Joins two crossed joints at the root of a robot thumb. Datum: centre of the side-swing drive; X is its axis, Y points to the back of the hand.

1. Swing drive: barrel 13 mm across and 13 long, tail toward +Y, entering from -Z. Its output, flats 4.04 apart, is at -X; its 4 mm stub, in a bush 7 × 1.5, at +X. Swing ±25°.
2. On the barrel stands a post, x = -2.2 to 6.4, y from 3.8, up to z = 12.2. All this turns 0 to 100° about the post's axis, x = 2.1, y = 7.2, from +X toward -Y, in a recess of the palm. Its roof is at z = 12.3 and, at 0°, its side wall at x = -16.5.
3. At +28° a rib stops this piece's back face, y = 8.6.
4. Thumb base drive: same barrel, axis Y at x = 21.8, output at +Y. A plate closes the -Y side at y = -6.65, with M1.6 screws at x = 10.2, z = ±4.5 and a 2 mm locating bar at x = 9.4.
5. The base turns -11 to 100° from +Z toward +X, with a stop at 103° on a face 3 mm beyond its axis.
6. Three 0.6 mm cores pass from drive to drive.
7. Knock: 1.2 N m. 300 a year.

The swing drive's output is on the far side of its barrel, so the fork has to reach over it. The post blocks the rear, which leaves a bridge in front, from y = -6 to -1.5 and 0.5 mm above the barrel. At about -26° the bridge meets the post, and that is the other stop.

The bridge is 4.5 mm wide and 3.1 to 4.6 deep. A 1.2 N m knock at the thumb base puts 80 N on the output, 16 mm out: 1,280 N mm over 11 mm³ is about 120 MPa. With twist and corners I expect up to 280, still to be tested. So it is milled in one piece from 7075-T6, with R1 in the two corners under the bridge and a slope that runs down into the fork. The corner behind the bridge, at the swing output's cheek, carries the swing's twist. Left sharp, it would push the stress there past that estimate, so it has R1 too, which ends at x = -5.65, clear of the post, and runs round the bridge's lower edge into the R1 under it. There, at the -26° stop, it passes the barrel's edge, which is itself rounded to R0.5, with about 0.08 mm to spare; the flat of the cheek has 0.15.

The swing seats are slots open to -Z. The thumb base's output cheek is 1.95 mm thick and has a closed hole. A lug on that cheek stops the thumb at 103°. The cores lie in a groove that the plate shuts.

CAD program (OpenSCAD, mm):

```openscad
// Thumb fork.

$fn = 96;
eps = 0.01;

BARREL_R = 6.5;
HALF = 6.5;
GAP = 0.15;  // between barrel and cheek
CHEEK_IN = HALF + GAP;
CHEEK_OUT = 8.6;
CHEEK_R = 6.2;
SWING = 0.2;  // room round whatever turns
SWING_RANGE = 25;
PAST = 3;
IDLE_BUSH = [4, 7, 1.5];
RETAIN = 0.02;
BOARD_AT = 3.5;
BOARD_T = 0.8;
KEY = 4;
KEY_L = 7;
KEY_R = 0.8;
KEY_HEAD = 8;  // the output key's wafer-head screw: diameter and thickness of its head
HEAD_T = 0.5;
WIDE_SEAT = 7.7;
PILOT_W = 2;
PILOT_T = 0.6;
LEAD_IN = 0.3;
THREAD = 1.6;
CORE_DRILL = 1.25;
FORK_REACH = 21.8;
FORK_R = 7;
FORK_SCREWS = [[10.2, -4.5], [10.2, 4.5]];
BRIDGE_FRONT = -6;
BRIDGE_BACK = -1.5;
BRIDGE_TOP = 11.6;
BRIDGE_SHOULDER = 10.1;
BRIDGE_R = 1;  // its inside corners
BUTTRESS = [8.5, 13];  // x of top and foot of the slope on which it runs down into the fork
BRIDGE_BEVEL = [[-9.3, -7.2], [-4.4, -10], [-9.3, -12]];  // x, y, with the fork swung to +25 degrees, of the corner that would meet the recess's side wall as the thumb root turns
THUMB_BASE_RANGE = [-11, 100];
THUMB_HEEL = 3;
LEAD_FLOOR = BOARD_AT + BOARD_T - 0.05;

function polar(radius, degrees, centre = [0, 0]) =
    centre + radius * [cos(degrees), sin(degrees)];

function unit(v) = v / norm(v);

// The points of one corner, an arc if it has a radius
function bend(before, corner, after) =
    let (at = [corner[0], corner[1]], r = len(corner) > 2 ? corner[2] : 0)
    r == 0 ? [at] :
    let (
        a = unit([before[0], before[1]] - at),
        b = unit([after[0], after[1]] - at),
        half = acos(max(-1, min(1, a * b))) / 2,
        centre = at + unit(a + b) * r / sin(half),
        first = at + a * r / tan(half),
        last = at + b * r / tan(half),
        s = first - centre,
        e = last - centre,
        turn = (s[0] * e[1] - s[1] * e[0] > 0 ? 1 : -1) * (180 - 2 * half),
        n = max(2, ceil($fn * abs(turn) / 360))
    )
    [
        first,
        for (k = [1 : n - 1])
            let (t = turn * k / n)
            centre + [s[0] * cos(t) - s[1] * sin(t), s[0] * sin(t) + s[1] * cos(t)],
        last
    ];

// A face through corners [u, v], or [u, v, radius] where the corner is rounded.
module outline(corners) {
    n = len(corners);
    polygon([
        for (k = [0 : n - 1])
            each bend(corners[(k + n - 1) % n], corners[k], corners[(k + 1) % n])
    ]);
}

module panel(u0, v0, u1, v1, r = 0)
    outline([[u0, v0, r], [u1, v0, r], [u1, v1, r], [u0, v1, r]]);

module slot(width, a, b)
    hull()
        for (p = [a, b])
            translate(p) circle(d = width);

// Extrusions along an axis. The sketch's u, v are y, z for x; x, z for y; x, y for z.
module along_x(start, end)
    translate([start, 0, 0]) rotate([90, 0, 90]) linear_extrude(height = end - start) children();

module along_y(start, end)
    translate([0, end, 0]) rotate([90, 0, 0]) linear_extrude(height = end - start) children();

module along_z(start, end)
    translate([0, 0, start]) linear_extrude(height = end - start) children();

// The drive cheek's hole, tight on the key's flats. A fork in one piece has a slot that widens toward its mouth; there the screw's head centres the key.
module key_seat(open = false) {
    along_x(-CHEEK_OUT - eps, -CHEEK_IN + eps)
        if (open)
            outline([
                [KEY / 2, KEY_L / 2, KEY_R],
                [KEY / 2, KEY_R - KEY_L / 2],
                [KEY / 2 + 2 * LEAD_IN, -9],
                [-KEY / 2 - 2 * LEAD_IN, -9],
                [-KEY / 2, KEY_R - KEY_L / 2],
                [-KEY / 2, KEY_L / 2, KEY_R]
            ]);
        else
            panel(-KEY / 2, -KEY_L / 2, KEY / 2, KEY_L / 2, KEY_R);
    along_x(-CHEEK_OUT - 1, HEAD_T - CHEEK_OUT) circle(d = KEY_HEAD + 0.1);
}

module plate_seat() {
    end = WIDE_SEAT - 4.55;
    along_y(-CHEEK_IN - eps, PILOT_T - CHEEK_IN) slot(PILOT_W, [9.4, -1.6], [9.4, 1.6]);
    // Blind threads, with the core hole that runs on under the tap.
    for (spot = FORK_SCREWS) {
        along_y(-CHEEK_IN - eps, -end) translate(spot) circle(d = THREAD);
        along_y(-end - eps, -end + 1.6 * (THREAD - CORE_DRILL)) translate(spot) circle(d = CORE_DRILL);
    }
}

wall = FORK_REACH - BARREL_R - 2 * SWING;
stop = THUMB_BASE_RANGE[1] + PAST;

// the metacarpal's stop face, opened that far
function heel(y) = polar(y, -stop, polar(THUMB_HEEL, 90 - stop, [FORK_REACH, 0]));

module fork_side()
    outline([
        [CHEEK_IN, -FORK_R, 1],
        [FORK_REACH + FORK_R, -FORK_R, FORK_R],
        [FORK_REACH + FORK_R, FORK_R, FORK_R],
        [CHEEK_IN, FORK_R]
    ]);

// x, z of the thumb's lead
module fork_way()
    outline([
        [CHEEK_IN - 1, 0.9],
        [12.2, 0.9, 2],
        [wall + 1, -2.4],
        [wall + 1, -5],
        [11.4, -0.9, 1],
        [CHEEK_IN - 1, -0.9]
    ]);

module arm()
    outline([
        [BRIDGE_FRONT, BRIDGE_SHOULDER],
        [BRIDGE_FRONT, FORK_R],
        [-CHEEK_R, -CHEEK_R, CHEEK_R - 0.2],
        [CHEEK_R, -CHEEK_R, CHEEK_R],
        [CHEEK_R, 8.6, 5],
        [BRIDGE_BACK, BRIDGE_TOP]
    ]);

// The corner behind the bridge, at the output's cheek, is rounded too, from the radius under the bridge up to the arm's sloping top
module rear_corner()
    intersection() {
        along_z(FORK_R - BRIDGE_R, BRIDGE_TOP + 1)
            difference() {
                translate([-CHEEK_IN - BRIDGE_R, BRIDGE_BACK - BRIDGE_R]) square(2 * BRIDGE_R);
                outline([
                    [-CHEEK_IN, BRIDGE_BACK, BRIDGE_R],
                    [0, BRIDGE_BACK],
                    [0, FORK_R],
                    [-CHEEK_IN, FORK_R]
                ]);
            }
        along_x(-CHEEK_OUT, 0) arm();
    }

module bridge()
    difference() {
        union() {
            along_x(-CHEEK_IN - BRIDGE_R, BUTTRESS[1])
                polygon([
                    [BRIDGE_FRONT, FORK_R - BRIDGE_R],
                    [BRIDGE_BACK, FORK_R - BRIDGE_R],
                    [BRIDGE_BACK, BRIDGE_TOP],
                    [BRIDGE_FRONT, BRIDGE_SHOULDER]
                ]);
            rear_corner();
        }
        along_y(BRIDGE_FRONT - 1, BRIDGE_BACK + 2 * BRIDGE_R)
            panel(-CHEEK_IN, 0, CHEEK_IN, FORK_R, BRIDGE_R);  // the two radii meet in a mitre
        along_y(BRIDGE_FRONT - 1, BRIDGE_BACK + 1)
            polygon([
                [BUTTRESS[0], BRIDGE_TOP],
                [BUTTRESS[1], FORK_R],
                [BUTTRESS[1] + 1, FORK_R],
                [BUTTRESS[1] + 1, BRIDGE_TOP + 1],
                [BUTTRESS[0], BRIDGE_TOP + 1]
            ]);
    }

difference() {
    union() {
        along_y(-CHEEK_IN, CHEEK_OUT) fork_side();
        along_y(CHEEK_IN, CHEEK_OUT)
            outline([
                heel(5),
                concat(heel(8.3), [0.3]),
                [FORK_REACH - 2.5, heel(8.3)[1], 2],
                [wall, 1 - FORK_R]
            ]);  // the lug that stops it
        // The bridge reaches over the swing drive's barrel to its output key
        along_x(-CHEEK_OUT, -CHEEK_IN) arm();
        bridge();
    }
    along_y(-CHEEK_IN - eps, CHEEK_IN)
        polygon([
            [wall, -9],
            [40, -9],
            [40, 9],
            polar(10, 90 - THUMB_BASE_RANGE[0], [wall, -0.5]),
            [wall, -0.5]
        ]);
    along_y(-CHEEK_IN - eps, -LEAD_FLOOR) fork_way();
    rotate([-SWING_RANGE, 0, 0]) along_z(-5, 15) polygon(BRIDGE_BEVEL);
    key_seat(open = true);
    along_x(CHEEK_IN - eps, wall + 1) circle(d = IDLE_BUSH[1] + RETAIN);
    along_x(CHEEK_IN - eps, CHEEK_OUT) slot(IDLE_BUSH[0] + 0.2, [0, 0], [0, -9]);
    // the thumb's base joint, as its fork holds it
    translate([FORK_REACH, 0, 0]) rotate([0, 0, -90]) key_seat();
    plate_seat();
}
```
